Under each motor of a hanging robot, one bracket carries the lower plastic cover and a cooling fan. Datum: the motor's axis at the rear face of the drive plate; x along the motor, z up.

- Drive plate: M6 threads at y = ±40, z = -126
- Motor adapter, 130 mm wide: one M6 thread in each side, at x = 121, z = -44
- Cover floor: inside face at about z = -151.5 at the plate, rising 2° along x; M5 screws from below at x = 19 and 345, y = ±40
- Cover's air outlets: x = 29 to 185; inlets centred on x = 273
- Fan above the inlets, blowing up: 119 mm square, 32 mm high, M4 threads 105 mm apart
- An M8 panel coupling for the fan's lead, reachable with the cover off
- Motor's underside at z = -65
- Cover about 1.5 kg, fan 0.3 kg; constant vibration
- 600 a year

A long tray under the motor reaches all the fixings, and at 600 a year bent sheet needs no tool of its own. It is 3 mm 5052 aluminium, which bends without cracking at a 4 mm inner radius.

The tray is 347 mm long and would shake if held only at the plate. Both long edges are therefore bent up as ribs, and from each a leg rises to the motor adapter. The ribs' inner faces are 130 mm apart, so the legs lie flat on the adapter's sides and the 119 mm fan fits between them.

The end flange is bent 2° past square, which lays the tray parallel to the cover's floor. Two windows let air through: 152 × 92 mm over the outlets and 112 × 96 mm under the fan. The fan's screw holes are countersunk from below, since the cover's floor lies just beneath. Four 7.1 mm holes take pressed-in threaded standoffs for the cover. One rib has a 9 mm hole for the coupling.

The part in CadQuery (millimetres):

```python
"""Tub carrier."""

import math
import cadquery as cq

CLEAR = {3: 3.4, 4: 4.5, 5: 5.5, 6: 6.6, 8: 9, 10: 11, 12: 13.5}
BASE_STEP = -46
PLATE_T = 25
PLATE_FRONT = -BASE_STEP
MOTOR_SQUARE = 130
SEAM_Z = 72
SEAM_GAP = 0.5
COVER_LENGTH = 518
COVER_T = 3
TUB_ROWS = ((0, 0, 0), (111, 6, 5), (210, 8, 36), (227, 9, 48), (227, 70, 125))
TUB_FALL = 18
TUB_SCREWS = [(x, y) for x in (44, 370) for y in (-40, 40)]
BUSH_PROUD = 0.2
FAN_AT = 298
FAN_HOLES = 105
FAN_SINK = 9
FAN_COUPLING_AT = (160, 11.5)
FAN_COUPLING = (8, 15, 30)
TUB_SLOPE = math.degrees(math.atan(TUB_FALL / COVER_LENGTH))
CARRIER_T, CARRIER_BEND = 3, 4
CARRIER_HALF = MOTOR_SQUARE / 2 - CARRIER_BEND
CARRIER_RIB, CARRIER_LEG, CARRIER_SCREWS, CARRIER_SCREW_AT = 20, 27, (-40, 40), 17
TUB_CARRIER_LENGTH = 347
TUB_RIBS = {1: [(10, 326)], -1: [(10, 326)]}
TUB_WINDOW = (26, 178, 92, 9)
FAN_WINDOW = (112, 96, 36)
STANDOFF_HOLE, TUB_STANDOFF = 7.1, 4
TUB_LIFT = TUB_STANDOFF - CARRIER_T + BUSH_PROUD  # the formed floor hangs free of its carrier
PROP_Z = 192
LEG_Y = -44
LEG_W = 30
LEG_EDGE = 10
LEG_R = 4


def polar(radius, angle):
    return radius * math.cos(math.radians(angle)), radius * math.sin(math.radians(angle))


def turned_by(point, angle):
    c, s = polar(1, angle)
    return point[0] * c - point[1] * s, point[0] * s + point[1] * c


CARRIER_R = CARRIER_BEND + CARRIER_T
CARRIER_X = PLATE_T + CARRIER_R
TUB_BEND_Z = SEAM_Z - SEAM_GAP - TUB_ROWS[-1][0] + CARRIER_X * TUB_FALL / COVER_LENGTH + COVER_T + (CARRIER_R + TUB_LIFT) / math.cos(math.radians(TUB_SLOPE))
TUB_STANDOFFS = [(x - CARRIER_X, y) for x, y in TUB_SCREWS]
FAN_X = FAN_AT - CARRIER_X
PROP_X = PROP_Z - PLATE_FRONT - CARRIER_X
LEG_HOLE = turned_by((PROP_X, LEG_Y - TUB_BEND_Z), -TUB_SLOPE)


def bent_leg(plane, angle, leg):
    """Section of a flange that is bent up about the origin from a web on its -x side."""
    return (
        cq.Workplane(plane)
        .moveTo(0, -CARRIER_R)
        .threePointArc(polar(CARRIER_R, angle / 2 - 90), polar(CARRIER_R, angle - 90))
        .polarLine(leg, angle)
        .polarLine(CARRIER_T, angle + 90)
        .polarLine(leg, angle + 180)
        .threePointArc(polar(CARRIER_BEND, angle / 2 - 90), (0, -CARRIER_BEND))
        .close()
    )


def tub_web():
    web = (
        cq.Workplane("XY", origin=(0, 0, -CARRIER_R))
        .moveTo(TUB_CARRIER_LENGTH / 2, 0)
        .rect(TUB_CARRIER_LENGTH, 2 * CARRIER_HALF)
        .pushPoints(TUB_STANDOFFS)
        .circle(STANDOFF_HOLE / 2)
        .extrude(CARRIER_T)
    )
    windows = [TUB_WINDOW, (FAN_X - FAN_WINDOW[0] / 2, FAN_X + FAN_WINDOW[0] / 2, *FAN_WINDOW[1:])]
    for start, end, wide, corner in windows:
        web = web.cut(
            cq.Workplane("XY", origin=((start + end) / 2, 0, -CARRIER_R))
            .rect(end - start, wide)
            .extrude(CARRIER_T)
            .edges("|Z")
            .fillet(corner)
        )
    return web


def prop_leg(side):
    """Of the tub carrier: runs up from the start of the rib's flat."""
    height = LEG_HOLE[1] + LEG_EDGE
    return (
        cq.Workplane("XZ", origin=(0, side * (MOTOR_SQUARE + CARRIER_T) / 2, 0))
        .moveTo(LEG_HOLE[0], height / 2)
        .rect(LEG_W, height)
        .moveTo(*LEG_HOLE)
        .circle(CLEAR[6] / 2)
        .extrude(CARRIER_T / 2, both=True)
        .edges("|Y")
        .edges(">Z")
        .fillet(LEG_R)
    )


# The origin is the axis of the root bend, whose leg is screwed to the drive plate
root_plane = cq.Plane(origin=(0, 0, 0), xDir=(-1, 0, 0), normal=(0, 1, 0))
sheet = tub_web().union(bent_leg(root_plane, 90 + TUB_SLOPE, CARRIER_LEG).extrude(CARRIER_HALF, both=True))

for side, spans in TUB_RIBS.items():
    for start, end in spans:
        rib_plane = cq.Plane(origin=((start + end) / 2, side * CARRIER_HALF, 0), xDir=(0, side, 0), normal=(side, 0, 0))
        sheet = sheet.union(bent_leg(rib_plane, 90, CARRIER_RIB).extrude((end - start) / 2, both=True))
    sheet = sheet.union(prop_leg(side))

c, s = polar(1, TUB_SLOPE)
screw_plane = cq.Plane(origin=(0, 0, 0), xDir=(0, -1, 0), normal=(-c, 0, s))
sheet = sheet.cut(
    cq.Workplane(screw_plane)
    .pushPoints([(y, CARRIER_SCREW_AT) for y in CARRIER_SCREWS])
    .circle(CLEAR[6] / 2)
    .extrude(CARRIER_R + 1)
)

sheet = (
    sheet.faces("<Z")
    .workplane(origin=(FAN_X, 0, -CARRIER_R))
    .rarray(FAN_HOLES, FAN_HOLES, 2, 2)
    .cskHole(CLEAR[4], FAN_SINK, 90)
)

sheet = sheet.cut(
    cq.Workplane("XZ", origin=(FAN_COUPLING_AT[0], -CARRIER_HALF, FAN_COUPLING_AT[1]))
    .circle(CLEAR[FAN_COUPLING[0]] / 2)
    .extrude(CARRIER_R + 1)
)

result = sheet
```
